Three supports hold a painted underwater vehicle on its trolley while people work on it. 60 are needed a year.

Datum: the shelf's top, below the hull axis.

- Hull: 200 mm diameter, axis at 150 mm height. It is lifted in and out from above and must centre itself.
- Its paint must not be marked, even when wet and sandy.
- The vehicle weighs 41 kg. Set down carelessly, it puts up to 820 N on one support.
- Fixing: two M6 bolts come up through the shelf, 116 mm either side of the axis. Their nuts go on from above and need room for a spanner.
- Available width: 150 mm either side of the axis.
- Keep the hull above its axis free for access.
- Salt water drips on it daily.

HDPE is softer than the paint, takes up hardly any water and cannot rust. The shape is one outline through a 40 mm plate, so it is milled, with no mould.

A V with 45° flanks centres the hull by its own weight and touches it on two lines, so sand can fall past. The flanks end at 120 mm height, below the hull's axis. The V's root is rounded to 25 mm, which leaves about 19 mm of plate under it.

Behind each flank runs a 96 × 14 mm slot, leaving a 10.5 mm web. With 820 N on the cradle each flank takes 820 / (2 × cos 45°) = 580 N. As a beam held at both ends, the web sees about 10 MPa, less than half of what HDPE bears.

The feet are 15 mm thick and reach 130 mm out. Above them the sides step in to 102 mm, which gives nuts and spanner their room. The bolt holes are 6.6 mm. Two 16 mm holes go through the plate low down.

The part in CadQuery (millimetres):

```python
"""Cradle, drawn lying flat: x runs across the hull from below its axis, y up from the shelf's top, z along the hull from the middle of the plate."""

import math
import cadquery as cq

HULL_D = 200
CRADLE_T = 40
CRADLE_AXIS = 150
CRADLE_FOOT = 15
CRADLE_BOLT_Y = 116
CRADLE_SIDE = [(130, 0), (130, CRADLE_FOOT), (102, CRADLE_FOOT), (102, 64), (130, 87), (130, 120)]
CRADLE_VEE, CRADLE_ROOT_R = 45, 25  # slope of each flank
CRADLE_SLOT, CRADLE_SLOT_WEB, CRADLE_SLOT_DOWN = (96, 14), 10.5, 10  # along each flank, its middle below where the hull lies
CRADLE_HOLES, CRADLE_HOLE_D = [(-76, 25), (76, 25)], 16
CLEAR = {2: 2.4, 3: 3.4, 4: 4.5, 5: 5.5, 6: 6.6}


def cradle_outline():
    vee, top = math.radians(CRADLE_VEE), CRADLE_SIDE[-1][1]
    root = CRADLE_AXIS - HULL_D / 2 / math.cos(vee)
    half = [*CRADLE_SIDE, ((top - root) / math.tan(vee), top)]
    return [*half, (0, root), *[(-y, z) for y, z in half[::-1]]]


def cradle_slot(hand):
    return (
        cq.Workplane("XY")
        .center(-hand * CRADLE_SLOT_DOWN, -HULL_D / 2 - CRADLE_SLOT_WEB - CRADLE_SLOT[1] / 2)
        .slot2D(*CRADLE_SLOT)
        .extrude(CRADLE_T / 2, both=True)
        .rotate((0, 0, 0), (0, 0, 1), hand * CRADLE_VEE)
        .translate((0, CRADLE_AXIS, 0))
    )


CRADLE_FEET = [(-CRADLE_BOLT_Y, 0), (CRADLE_BOLT_Y, 0)]

cradle = cq.Workplane("XY").polyline(cradle_outline()).close().extrude(CRADLE_T / 2, both=True)
cradle = cradle.edges("|Z").filter(lambda e: abs(abs(e.Center().x) - CRADLE_SIDE[2][0]) < 0.1).fillet(6)
cradle = cradle.edges("|Z").filter(lambda e: abs(e.Center().x) < 0.1).fillet(CRADLE_ROOT_R)

for hand in (-1, 1):
    cradle = cradle.cut(cradle_slot(hand))

cradle = (
    cradle.faces(">Z")
    .workplane(origin=(0, 0, 0))
    .pushPoints(CRADLE_HOLES)
    .hole(CRADLE_HOLE_D)
)
cradle = cradle.cut(
    cq.Workplane("XZ").pushPoints(CRADLE_FEET).circle(CLEAR[6] / 2).extrude(-CRADLE_FOOT)
)

result = cradle
```
